Two neighbouring battery cells must be joined in series over the plastic partition between them. Datum: x = 0 at the partition's middle, y = 0 on the line of plate lugs, z = 0 at 5 mm above the plates.

1. Five positive lugs, 4 x 1.21 mm, centred on x = 24.5; six negative lugs, 4 x 0.76 mm, centred on x = -24.5. Both rows have a pitch of about 8.7 mm along x and rise to z = 2. Felt mats between the plates end at z = -3.
2. The partition is up to 1.6 mm thick, with its top at z = 8.5. The part is lowered 15 mm over it after it has been joined to the lugs, with the plates already in the plastic case.
3. Each cell is 47.4 mm long inside at this height.
4. Above, the crossing is buried in an epoxy pool 13 x 10.4 mm, with its ceiling at z = 13.
5. Lasting current 12 A.
6. A first, dry lot is made from ordinary stocked metals, which don't include lead.
7. Two million a year.

Casting the part directly onto the lugs joins eleven plates in one step, and makes both bars and their bridge without a weld. The dry lot is in brass CC754S; the charged product takes lead-tin, which bears the acid and melts cooler. Brass can't be cast onto the lugs here: it melts near 900 °C, and would char the felt 3 mm below the bars and melt the partition, whose top is then 6.5 mm below them. So the dry lot's part is cast alone, and soft-soldered to the lugs at about 250 °C, in upright slots milled 5 mm long and 0.2 mm wider than the lugs. Pockets of the lugs' own size would leave no play for eleven lugs to enter at once, and no gap for the solder; 0.1 mm a side gives both. The lead-tin part is cast onto the lugs, and goes without the slots.

Each bar is 46 x 9 x 3.5 mm, long enough to cover its row and about 0.7 mm clear of the cell's walls. The lugs stand 2 mm deep in it. The slots are 2.2 mm deep, so that no long lug holds the bar up, with 1.3 mm of metal above them and 0.6 mm beyond the outermost.

Between the bars rises an arch, 9.5 x 8 mm at its foot, with a 3 mm slot that ends 1 mm above the partition. The crown is 3 mm thick and about 7.6 mm wide: 23 mm², or 0.5 A/mm² at 12 A. It ends at z = 12.5, and resin over 1 mm thick surrounds its sides.

The bars have 2 degrees of draft and the arch 1 degree. The slot widens toward one side by 0.5 degrees, so that the blade that forms it can be drawn.

CAD program (FreeCAD, mm):

```python
"""Link strap, drawn in its place in the battery: the brief's datum lies at (24.5, 7.5, 78.5)."""

import math

import FreeCAD as App
import Part
from FreeCAD import Vector

FLOOR = 2.5
DRAFT = 0.5
CAST_DRAFT = 2
RISER_DRAFT = 1
CELL_PITCH_X, CELL_PITCH_Y = 49, 46.5
POST_Y = 39
PLATES = {"Positive": 5, "Negative": 6}  # in a cell
PLATE_T = {"Positive": 2.7, "Negative": 1.7}
GRID_T = {"Positive": 1.21, "Negative": 0.76}  # stock gauges, buried in the paste
MAT_T = 2.7
MAT_SQUEEZE = 0.6
PLATE_TOP = 73.5
LUG_H = 7
SLOT_L, SLOT_PLAY = 5, 0.2  # wider and deeper than the lug, for solder
PLATE_PITCH = sum(PLATE_T.values()) + 2 * (MAT_T - MAT_SQUEEZE)
GROUP_Z = (FLOOR + PLATE_TOP) / 2  # where squeeze, pitch and stack hold
LINK_L, LINK_W, LINK_T, LINK_R, THROAT = 9.5, 8, 3, 4, 3
STRAP_L, STRAP_W, STRAP_T, STRAP_R = CELL_PITCH_X - THROAT, 9, 3.5, 1
STRAP_Z, LINK_Z = 78.5, 88
INNER_STRAP_Y = CELL_PITCH_Y - POST_Y
LUG_ROWS = {"Positive": CELL_PITCH_X / 2, "Negative": -CELL_PITCH_X / 2}


def rectangle(length, width, z):
    x, y = length / 2, width / 2
    return Part.makePolygon([Vector(x, y, z), Vector(-x, y, z), Vector(-x, -y, z), Vector(x, -y, z), Vector(x, y, z)])


def rounded_rectangle(length, width, radius, z):
    x, y = length / 2 - radius, width / 2 - radius
    corners = [Vector(x, y, z), Vector(-x, y, z), Vector(-x, -y, z), Vector(x, -y, z)]
    arcs = [Part.makeCircle(radius, c, Vector(0, 0, 1), 90 * i, 90 * i + 90) for i, c in enumerate(corners)]
    edges = []
    for i, arc in enumerate(arcs):
        edges += [arc, Part.makeLine(arc.Vertexes[-1].Point, arcs[(i + 1) % 4].Vertexes[0].Point)]
    return Part.Wire(edges)


def make_slots(pole):
    """The slots milled for the lugs of a cell's plates of one polarity, about the middle of the cell."""
    r = (GRID_T[pole] + SLOT_PLAY) / 2
    y, z = SLOT_L / 2 - r, PLATE_TOP - STRAP_Z
    a, b, c, d = Vector(r, -y, z), Vector(r, y, z), Vector(-r, y, z), Vector(-r, -y, z)
    outline = Part.Wire([
        Part.makeLine(a, b),
        Part.Arc(b, Vector(0, y + r, z), c).toShape(),
        Part.makeLine(c, d),
        Part.Arc(d, Vector(0, -y - r, z), a).toShape(),
    ])
    slot = Part.Face(outline).extrude(Vector(0, 0, LUG_H + SLOT_PLAY))
    # The group takes the cell's draft; each slot is upright, and centred on its leaning lug halfway up the joint
    lean = DRAFT / (PLATES["Positive"] * PLATE_PITCH / 2)
    height = (STRAP_Z + PLATE_TOP + LUG_H) / 2 - GROUP_Z
    slots = []
    for i in range(PLATES[pole]):
        x = (i - (PLATES[pole] - 1) / 2) * PLATE_PITCH
        slots.append(slot.translated(Vector(x + height * math.tan(math.radians(lean * x)), 0, 0)))
    return slots


def make_throat(length=2 * STRAP_W):
    """The slot under a link that takes the partition; it widens toward +y, the way that the mould's blade is drawn."""
    bottom, centre = -1, LINK_Z - STRAP_Z - THROAT / 2
    wires = []
    for along in (0, length):
        y = along - STRAP_W / 2
        r = THROAT / 2 + along * math.tan(math.radians(DRAFT))
        a, b = Vector(-r, y, bottom), Vector(-r, y, centre)
        c, d = Vector(r, y, centre), Vector(r, y, bottom)
        wires.append(Part.Wire([
            Part.makeLine(a, b),
            Part.Arc(b, Vector(0, y, centre + r), c).toShape(),
            Part.makeLine(c, d),
            Part.makeLine(d, a),
        ]))
    return Part.makeLoft(wires, True, True)


def make_link():
    """The arch that carries the current over a partition, x = 0, through a pool of the lid's epoxy."""
    height = LINK_Z + LINK_T - STRAP_Z
    inset = height * math.tan(math.radians(RISER_DRAFT))
    link = Part.makeLoft([rectangle(LINK_L, LINK_W, 0), rectangle(LINK_L - 2 * inset, LINK_W - 2 * inset, height)], True, True)
    return link.makeFillet(LINK_R, [e for e in link.Edges if e.CenterOfMass.z > height - 0.01 and abs(e.CenterOfMass.x) > LINK_L / 4])


def make_strap():
    """Cast alone and soldered to the plates' lugs: the bars of two cells in one with their link. Its underside is z = 0."""
    inset = STRAP_T * math.tan(math.radians(CAST_DRAFT))
    bar = Part.makeLoft([
        rounded_rectangle(STRAP_L, STRAP_W, STRAP_R, 0),
        rounded_rectangle(STRAP_L - 2 * inset, STRAP_W - 2 * inset, STRAP_R - inset, STRAP_T),
    ], True, True)
    bars = [bar.translated(Vector(x, 0, 0)) for x in LUG_ROWS.values()]
    strap = make_link().multiFuse(bars).removeSplitter()
    strap = strap.cut(make_throat())
    for pole, x in LUG_ROWS.items():
        for slot in make_slots(pole):
            strap = strap.cut(slot.translated(Vector(x, 0, 0)))
    return strap


result = make_strap().translated(Vector(CELL_PITCH_X / 2, INNER_STRAP_Y, STRAP_Z))
Part.show(result)
```
